Inside a robotic wheelchair's computer case, two ISA cards stand 20.32 mm apart, and something must hold their metal brackets while cables are plugged in and out; one a year. The brackets' outer faces share one upright plane. Their tabs bend away from the cards 115.5 mm above the case floor, with a 3.5 mm tapping screw 7 mm beyond that plane. In line with those screws sit the sockets: 9.6 mm round ones centred 50 and 80 mm above the floor on one card, and one of 8.4 × 55 mm centred at 65 mm on the other. A plug may be pulled with 30 N, and the floor can be screwed into from above.

A folded strip does all of it: a foot on the floor, an upright against the brackets and a flange under their tabs. It is laser-cut from 2 mm 5052 aluminium, which takes these bends at a 2 mm radius without cracking.

Foot and flange both point away from the cards, so the upright's face is free for the brackets. The foot is 26 mm deep, and its two screws sit 42 mm apart, outside the cards.

Two windows of 13 × 84 mm let all the sockets through, so the cards can swap places. They leave 30 mm of the 56 mm width. A 30 N pull at the highest socket bends that rest with 1.7 N m, about 85 MPa.

The tab screws cut their own threads in 2.8 mm holes. These lie 1.6 mm from the bend and would be drawn oval by it, so they are drilled after folding.

The part in OpenSCAD (millimetres):

```openscad
// Slot frame. It stands on the case's floor; the brackets lie on its face at y = 0.

$fn = 96;

SIDES = [-1, 1];
PILOT = 2.8;
TAPPING_CLEAR = 4;
SHEET = 1.5;
STOUT = 2;
PCB_T = 1.6;
STANDOFF = [4.2, 8];
ISA_PITCH = 20.32;
ISA_SEAT = 7;
ISA_TAB = [100.4, 11.4, 7];
// it takes both brackets' screws, and the sockets look through it
SLOT_FRAME = 56;
SLOT_FRAME_FOOT = 26;
SLOT_WINDOW = [13, 84];

ISA_RISE = STANDOFF[1] - SHEET + PCB_T + ISA_SEAT;
FRAME_SCREWS = [for (s = SIDES) [s * (SLOT_FRAME / 2 - 7), SLOT_FRAME_FOOT - 7]];
TAB_SCREWS = [for (s = SIDES) [s * ISA_PITCH / 2, ISA_TAB[2]]];
D_SUB_Z = 50;

top = ISA_RISE + ISA_TAB[0];
eps = 0.01;

// A block from the face to reach, inset on three sides, with its two corners at the face rounded.
module block(inset, r, reach) {
    hull() {
        for (z = [inset + r, top - inset - r])
            translate([inset + r, z]) circle(r);
        translate([inset + r, inset])
            square([reach - inset - r, top - 2 * inset]);
    }
}

// The section of the sheet: foot, face and tab, bent square.
module folded() {
    difference() {
        block(0, 2 * STOUT, SLOT_FRAME_FOOT);
        block(STOUT, STOUT, SLOT_FRAME_FOOT + 1);
        // the tab is shorter than the foot
        translate([ISA_TAB[1] + 2, top / 2])
            square([SLOT_FRAME_FOOT, top]);
    }
}

module window() {
    rotate([90, 0, 0])
        linear_extrude(2 * STOUT + 2 * eps, center = true)
            offset(r = 2) square(SLOT_WINDOW - [4, 4], center = true);
}

difference() {
    rotate([90, 0, 90])
        linear_extrude(SLOT_FRAME, center = true) folded();

    for (s = SIDES)
        translate([s * ISA_PITCH / 2, 0, ISA_RISE + D_SUB_Z]) window();

    for (p = FRAME_SCREWS)
        translate([p[0], p[1], -eps])
            cylinder(d = TAPPING_CLEAR, h = STOUT + 2 * eps);

    for (p = TAB_SCREWS)
        translate([p[0], p[1], top - STOUT - 2])
            cylinder(d = PILOT, h = STOUT + 2 + eps);
}
```
